- Closes the front of an electric rod cylinder and hangs the whole unit, about 34 kg, from the customer's bracket. Thrust is 13.3 kN both ways.
- Datum: mounting face and rod axis.
- Bracket: flat, with four M8 screws on a 127 mm circle, 30° above and below the horizontal. Nothing may stand above the face except the seal plate.
- Seal plate: 100 mm flange, 8 mm thick, 3 mm of it proud; 75.9 mm spigot with O-ring, ending at 17 mm; four M4 screws on an 84 mm circle.
- Rod bush: flange 74 x 3 mm from 17.2 mm, body 64.07 mm across to 57.2 mm. The rod is 56 mm.
- Housing: starts at 56 mm, 144 mm square, bore 130 x 10 mm, M10 threads on a 115 mm square, 5 mm dowel 50 mm left and 50 below the axis, seen from the rear.
- A 74 mm bumper ring on the rod stops against the head at 65 mm.
- Hosed daily; 250 needed yearly.

The head is a short block with accurate bores in front and an accurate spigot behind, so it is milled from 6061-T6 plate in two set-ups, and a boring head finishes the seats.

From the front the bore steps from 100.2 to 76 to 64 mm, for plate, O-ring and bush. A 9 mm spigot centres the head in the housing, and an O-ring groove runs outside the bolts.

The bracket needs a flat face, so the M10 bolts sit in open corner pockets 8.5 mm deep. A 6.4 mm bolt head on a 1.5 mm sealing washer then stays 0.6 mm below the face. The bolt holes are 10.5 mm, close enough to support the washer's lip all round.

The M8 threads are 18 mm deep. Behind them a ring pocket, 82 to 118 mm across and 38 mm deep, takes out about 0.6 kg. It leaves an 82 mm boss in the middle for the bumper to land on.

CAD program (CadQuery, mm):

```python
"""Front head. z = 0 is the mounting face; z points to the rear along the rod axis, and y is up."""

import math
import cadquery as cq

FRAME = 144
CORNER_R = 3
HEAD_L = 56
SEAM = 0.4  # chamfer on both sides of each seam
PILOT_PLAY = 0.08  # on the diameter of a spigot
PITCH = {3: 0.5, 4: 0.7, 6: 1, 8: 1.25, 10: 1.5}
GLAND_W, GLAND_DEEP = 2.65, 1.5  # groove for an O-ring of 2 mm cord
SEAL_LEAD_IN = (0.8, 1.4)  # 30 degrees, across and along the bore
BOLT_SQUARE = 115
SEALED_HOLE = 10.5  # close clearance, so that a sealing washer's lip is carried all round
BODY_SEAL_R = 11  # the seam's seal passes outside the bolts
CORNERS = [(u * BOLT_SQUARE / 2, v * BOLT_SQUARE / 2) for u, v in ((1, 1), (-1, 1), (-1, -1), (1, -1))]
DOWEL, DOWEL_L = 5, 16  # ISO 2338
DOWEL_FREE, DOWEL_DRILL = DOWEL + 0.1, DOWEL - 0.2
DOWEL_ROOM, REAM_STOP = DOWEL_L / 2 + 1, 1.5
HEAD_DOWEL = (-50, -50)
ROD_D = 56
PLATE_D = 100
PLATE_PROUD = 3
PLATE_T = 8
PLATE_L = 20
PLATE_SPIGOT_D = 76
PLATE_PCD = 84
PLATE_TAP = 11
BUSH_OD, BUSH_L = 64, 40
BUSH_FLANGE = 3
X_BUSH = PLATE_L - PLATE_PROUD + 0.2
NOTCH, NOTCH_DEEP, NOTCH_R = 26, 8.5, 11  # the bolts' heads stay 0.6 under the mounting face
MOUNT, MOUNT_PCD, MOUNT_ANGLE = 8, 127, 30
MOUNT_TAP = 18
MOUNT_ANGLES = (MOUNT_ANGLE, 180 - MOUNT_ANGLE, 180 + MOUNT_ANGLE, -MOUNT_ANGLE)
SEAT_D = 130  # the housing's bore, which the spigot enters
HEAD_SPIGOT = 9
X_STOP = HEAD_L + HEAD_SPIGOT
RECESS_D, RECESS_DEEP = PLATE_D + 0.2, PLATE_T - PLATE_PROUD
RECESS_EDGE = 0.3
GLAND_SEAT, BUSH_SEAT = X_BUSH + BUSH_FLANGE, X_BUSH + BUSH_L + 0.5
HEAD_THROAT_D, BUSH_LEAD_IN = ROD_D + 2, 0.8
HEAD_POCKET_IN, HEAD_POCKET_OUT, HEAD_POCKET_DEEP = 82, 118, 38  # ring pocket that saves weight
HEAD_IN = [
    (0, 0),
    (RECESS_D + 2 * RECESS_EDGE, 0),
    (RECESS_D, RECESS_EDGE),
    (RECESS_D, RECESS_DEEP),
    (PLATE_SPIGOT_D + 2 * SEAL_LEAD_IN[0], RECESS_DEEP),
    (PLATE_SPIGOT_D, RECESS_DEEP + SEAL_LEAD_IN[1]),
    (PLATE_SPIGOT_D, GLAND_SEAT),
    (BUSH_OD + 2 * BUSH_LEAD_IN, GLAND_SEAT),
    (BUSH_OD, GLAND_SEAT + BUSH_LEAD_IN),
    (BUSH_OD, BUSH_SEAT),
    (HEAD_THROAT_D, BUSH_SEAT),
    (HEAD_THROAT_D, X_STOP - BUSH_LEAD_IN),
    (HEAD_THROAT_D + 2 * BUSH_LEAD_IN, X_STOP),
    (0, X_STOP),
]
LEAD_IN = 1  # chamfer of the large spigots and bores


def polar(r, angle):
    return r * math.cos(math.radians(angle)), r * math.sin(math.radians(angle))


def spaced(pcd, count, start=0):
    return [polar(pcd / 2, start + 360 * k / count) for k in range(count)]


def turned(points):
    """A solid of revolution about z through points (diameter, z)."""
    return cq.Workplane("XZ").polyline([(d / 2, z) for d, z in points]).close().revolve(360, (0, 0), (0, 1))


def band(d0, d1, z, width):
    return turned([(d0, z), (d1, z), (d1, z + width), (d0, z + width)])


def seam_groove(z):
    outer, inner = (
        cq.Workplane("XY", origin=(0, 0, z)).rect(BOLT_SQUARE, BOLT_SQUARE).offset2D(r).extrude(-GLAND_DEEP)
        for r in (BODY_SEAL_R + GLAND_W / 2, BODY_SEAL_R - GLAND_W / 2)
    )
    return outer.cut(inner)


def stepped_hole(d, deep, core, drilled):
    """From z = 0 down: the finished size, the rest of the drilled hole and the drill's point."""
    return turned([(0, 0), (d, 0), (d, -deep), (core, -deep), (core, -drilled), (0, -drilled - 0.18 * core)])


def blind(thread, tapped):
    return stepped_hole(thread, tapped, thread - PITCH[thread], tapped + 3 * PITCH[thread])


def from_front(hole):
    return hole.rotate((0, 0, 0), (1, 0, 0), 180)


MOUNT_HOLES = [polar(MOUNT_PCD / 2, a) for a in MOUNT_ANGLES]
PLATE_SCREWS = spaced(PLATE_PCD, 4)

head = (
    cq.Workplane("XY")
    .rect(FRAME, FRAME)
    .extrude(HEAD_L)
    .edges("|Z")
    .fillet(CORNER_R)
    .faces(">Z")
    .edges()
    .chamfer(SEAM)
    .faces(">Z")
    .workplane()
    .circle((SEAT_D - PILOT_PLAY) / 2)
    .extrude(HEAD_SPIGOT)
    .faces(">Z")
    .edges()
    .chamfer(LEAD_IN)
)

# open pockets for the corner bolts
notches = (
    cq.Workplane("XY")
    .rarray(FRAME, FRAME, 2, 2)
    .rect(2 * NOTCH, 2 * NOTCH)
    .extrude(NOTCH_DEEP)
    .edges("|Z")
    .fillet(NOTCH_R)
)
bolt_holes = cq.Workplane("XY").pushPoints(CORNERS).circle(SEALED_HOLE / 2).extrude(HEAD_L)

head = (
    head.cut(notches)
    .cut(turned(HEAD_IN))
    .cut(band(HEAD_POCKET_IN, HEAD_POCKET_OUT, X_STOP - HEAD_POCKET_DEEP, HEAD_POCKET_DEEP))
    .cut(seam_groove(HEAD_L))
    .cut(bolt_holes)
)

mount_hole, plate_hole = from_front(blind(MOUNT, MOUNT_TAP)), from_front(blind(4, PLATE_TAP))
free_hole = stepped_hole(DOWEL_FREE, DOWEL_ROOM, DOWEL_DRILL, DOWEL_ROOM + REAM_STOP)
head = head.cut(free_hole.translate((*HEAD_DOWEL, HEAD_L)))
for u, v in MOUNT_HOLES:
    head = head.cut(mount_hole.translate((u, v, 0)))
for u, v in PLATE_SCREWS:
    head = head.cut(plate_hole.translate((u, v, RECESS_DEEP)))

result = head
```
